Beside each drive wheel of a floor robot, a helper has to catch the edge of a door sill before the tyre does, yet stay off a flat floor. It sits on a driven shaft whose axis is 29.4 mm ahead of the tyre's axle and 21.6 mm above the floor; the tyre's radius is 35 mm. The shaft offers a shoulder, then a hexagon 6 mm across flats and 3.9 long with a cored hole for an ST2.2 screw. A stub of up to 0.6 mm may stand on its end. There is room for 21 mm behind the axis, and for 8 mm outward from the shoulder, screw head included. Peak torque is 0.35 N m at 163 rpm. Sills are wood, stone or metal, often gritty. Build 400,000 a year.

A toothed wheel hooks onto an edge where a smooth one would slip. With a radius of 19.5 mm it stays 2.1 mm off the floor and reaches 29.4 + 19.5 - 35 = 14 mm ahead of the tyre. The peak torque gives 0.35 / 0.0195 = 18 N at a tooth's tip.

I mould it in nylon, which is tough and resists abrasion. Ten blunt teeth, 3.5 mm high and about 6 mm wide near the tip, have rounded corners so that they neither chip nor mark a wooden sill.

The wheel is 5.8 mm wide. It is cored from the inner side, following the teeth, and keeps a 2.3 mm outer face that looks closed and sheds dirt. A boss in the middle bears on the shaft's shoulder. Its hexagonal pocket is 4.5 mm deep, so the 0.6 mm stub has room. One screw through the face holds the wheel.

CAD program (build123d, mm):

```python
"""Climbing wheel, about its shaft's axis. z points outward from the robot; the shaft's shoulder is at z = 17.2."""

import math
from build123d import *

DRAFT = 1
BIG, SMALL = 2.9, 2.2  # thread-forming screws ST2.9 and ST2.2
CLEAR = {BIG: 3.2, SMALL: 2.5}
CUT = Mode.SUBTRACT
ASIDE = Mode.PRIVATE
ORIGIN = (0, 0)


def polar(r, angle, at=ORIGIN):
    return (at[0] + r * math.cos(math.radians(angle)), at[1] + r * math.sin(math.radians(angle)))


OUTPUT_NECK = 17.2
OUTPUT_TIP = 21.7
OUTPUT_HEX = 6
STAR_R, STAR_TEETH = 19.5, 10


def disc(d, *spots):
    return [Face(Wire.make_circle(d / 2, Plane((x, y, 0), (1, 0, 0), (0, 0, 1)))) for x, y in spots or [ORIGIN]]


def hexagon(flats, at=ORIGIN, r=0):
    return poly([polar(flats / math.sqrt(3), 60 * k, at) for k in range(6)], r)


def outline(edges):
    face = Face(Wire(edges))
    return face if face.normal_at().Z > 0 else Face(Wire([e.reversed() for e in edges[::-1]]))


def poly(points, r=0):
    """A polygon with rounded corners; a third number at a point is that corner's own radius."""
    corners = []
    for before, here, after in zip(points[-1:] + points[:-1], points, points[1:] + points[:1]):
        p, radius = Vector(here[:2]), here[2] if len(here) > 2 else r
        a, b = (Vector(before[:2]) - p).normalized(), (Vector(after[:2]) - p).normalized()
        half = math.radians(a.get_angle(b)) / 2
        corners.append((p + a * radius / math.tan(half), p + (a + b).normalized() * radius * (1 / math.sin(half) - 1), p + b * radius / math.tan(half)) if radius else (p,
                p, p))
    edges = []
    for (start, middle, end), following in zip(corners, corners[1:] + corners[:1]):
        if (end - start).length > 1e-6:
            edges.append(Edge.make_three_point_arc(start, middle, end))
        if (following[0] - end).length > 1e-6:
            edges.append(Edge.make_line(end, following[0]))
    return outline(edges)


def flat(items):
    return [face for item in items for face in flat(item)] if isinstance(items, (list, tuple)) else [items]


def draw(sketch, start, end, mode=Mode.ADD, draft=DRAFT, on=Plane.XY):
    """Extrudes a sketch from one level to another; with draft it narrows toward the end."""
    upward = end > start
    faces = [face if upward else outline(face.mirror(Plane.XZ).outer_wire().order_edges()) for face in flat(sketch)]
    place = on.offset(start).location * Location((0, 0, 0), (0 if upward else 180, 0, 0))
    bodies = [Solid.extrude(face, (0, 0, abs(end - start))) for face in faces]
    if draft:
        bodies = [body.draft([wall for wall in body.faces() if abs(wall.normal_at().Z) < 0.5], Plane.XY, draft) for body in bodies]
    return place * bodies[0] if mode == ASIDE else add([place * body for body in bodies], mode=mode)


def block(sketch, start, end, mode=Mode.ADD, on=Plane.XY):
    """Extrudes a sketch square, without draft."""
    return draw(sketch, start, end, mode, 0, on)


def bore(d, spots, start, end, on=Plane.XY):
    return block(disc(d, *spots), start, end, CUT, on)


pitch = 360 / STAR_TEETH
teeth = lambda root, tip, foot, crest, r: poly([polar(radius, pitch * (k + a)) for k in range(STAR_TEETH)
                                                for radius, a in ((root, -foot), (tip, -crest), (tip, crest), (root, foot))], r)
with BuildPart() as star:
    draw(teeth(STAR_R - 3.5, STAR_R, 0.4, 0.24, 1.2), OUTPUT_NECK, OUTPUT_TIP + 1.3)
    draw(teeth(STAR_R - 5.8, STAR_R - 2.2, 0.18, 0.09, 0.5), OUTPUT_NECK, OUTPUT_TIP - 1, CUT)
    draw(disc(11.4), OUTPUT_TIP - 1, OUTPUT_NECK)
    draw(hexagon(OUTPUT_HEX + 0.1), OUTPUT_NECK, OUTPUT_TIP, CUT)
    bore(CLEAR[SMALL], [ORIGIN], OUTPUT_TIP, OUTPUT_TIP + 2)

result = star.part
```
